- Holds the last reducer of a robot's wrist against the wrist housing and forms the outside of the nose.
- Datum: the housing's front face, 60 mm across; distances run forward.
- Reducer flange: 41 mm square, 3.5 thick, its corners 54 across, with four clear holes for M3 on a 46.5 circle. The screws come from behind and reach 5 mm past the flange.
- Reducer body: 40 mm across, up to 18.5.
- Tool flange: turns in front, with a 39 mm hub from 21.5 and a 60 mm rim from 24.5.
- A hose clip's M4 post stands on one side at 18.5.
- A 2 mm gauge pin marks zero near the front edge, a quarter turn from the post.
- At the end of the wrist's travel the ring meets a rubber bumper under 8.3 N m.
- 1,200 a year.

The ring must clamp the reducer's flange, not the housing. I start it 0.2 mm ahead of the housing's face and let a step at 3.5 mm bear on the flange, so the screw force goes through the reducer. Behind the step the bore is 56 mm, which clears the flange's corners.

It is turned to 60 mm outside and 40 mm inside from 6061-T6 tube with a thicker wall, as the bore of bought tube is not true enough to slip over the reducer's body. The 10 mm wall has room for the four blind M3 threads and gives the hose post a full 9.5 mm of M4 thread below its small spot face. The bumper meets the same solid wall.

The front edge ends at 23.9 mm, 0.6 mm short of the turning rim. The zero mark is a 2 mm reamed hole 3 mm behind that edge. The aluminium is left bare.

The model, in CadQuery:

```python
"""Nose ring."""

import cadquery as cq

PITCH = {3: 0.5}
LEAD_IN = 0.5
MARK = 3  # each joint has a notch or a reamed hole on both its sides; at zero they are in line and take a gauge
REDUCER_J6 = dict(flange=3.5, pcd=46.5, count=4, screw=3, body=40, out=21.5)
NOSE = 60
FLANGE_RIM = 5
FLANGE_THICKNESS = 8
NOSE_TAP_DEPTH = 7
HOSE_POST_SEAT = (0, NOSE / 2, 18.5)  # on the ring's +y side; the post carries the hose's clip
HOSE_POST_SEAT_DEPTH = 0.5
HOSE_POST_TAP_DEPTH = (NOSE - REDUCER_J6["body"]) / 2

NOSE_START = 0.2
NOSE_LENGTH = REDUCER_J6["out"] + FLANGE_THICKNESS - FLANGE_RIM - 0.6

outer = NOSE / 2
recess = (NOSE - 4) / 2
bore = REDUCER_J6["body"] / 2
floor = REDUCER_J6["flange"]

# the ends that stand proud are chamfered
NOSE_RING = [
    (outer - LEAD_IN, NOSE_START),
    (outer, NOSE_START + LEAD_IN),
    (outer, NOSE_LENGTH - LEAD_IN),
    (outer - LEAD_IN, NOSE_LENGTH),
    (bore + LEAD_IN, NOSE_LENGTH),
    (bore, NOSE_LENGTH - LEAD_IN),
    (bore, floor + LEAD_IN),
    (bore + LEAD_IN, floor),
    (recess, floor),
    (recess, NOSE_START + LEAD_IN),
    (recess + LEAD_IN, NOSE_START),
]

nose = cq.Workplane("XZ").polyline(NOSE_RING).close().revolve(360, (0, 0, 0), (0, 1, 0))

# blind taps for the reducer's screws: the thread, then the core drilled three pitches deeper
screw = REDUCER_J6["screw"]
pitch = PITCH[screw]
for d, depth in [(screw, NOSE_TAP_DEPTH), (screw - pitch, NOSE_TAP_DEPTH + 3 * pitch)]:
    nose = nose.cut(
        cq.Workplane("XY", origin=(0, 0, floor))
        .polarArray(REDUCER_J6["pcd"] / 2, 45, 360, REDUCER_J6["count"])
        .circle(d / 2)
        .extrude(depth)
    )

# reamed gauge mark
nose = nose.cut(
    cq.Workplane("YZ", origin=(NOSE / 2, 0, NOSE_LENGTH - MARK)).circle(2 / 2).extrude(-MARK)
)

# hose post: flat seat and tapped hole through the wall
nose = nose.cut(
    cq.Workplane("XZ", origin=HOSE_POST_SEAT).circle(9 / 2).extrude(HOSE_POST_SEAT_DEPTH)
)
nose = nose.cut(
    cq.Workplane("XZ", origin=HOSE_POST_SEAT)
    .workplane(offset=HOSE_POST_SEAT_DEPTH)
    .circle(4 / 2)
    .extrude(HOSE_POST_TAP_DEPTH)
)

result = nose
```
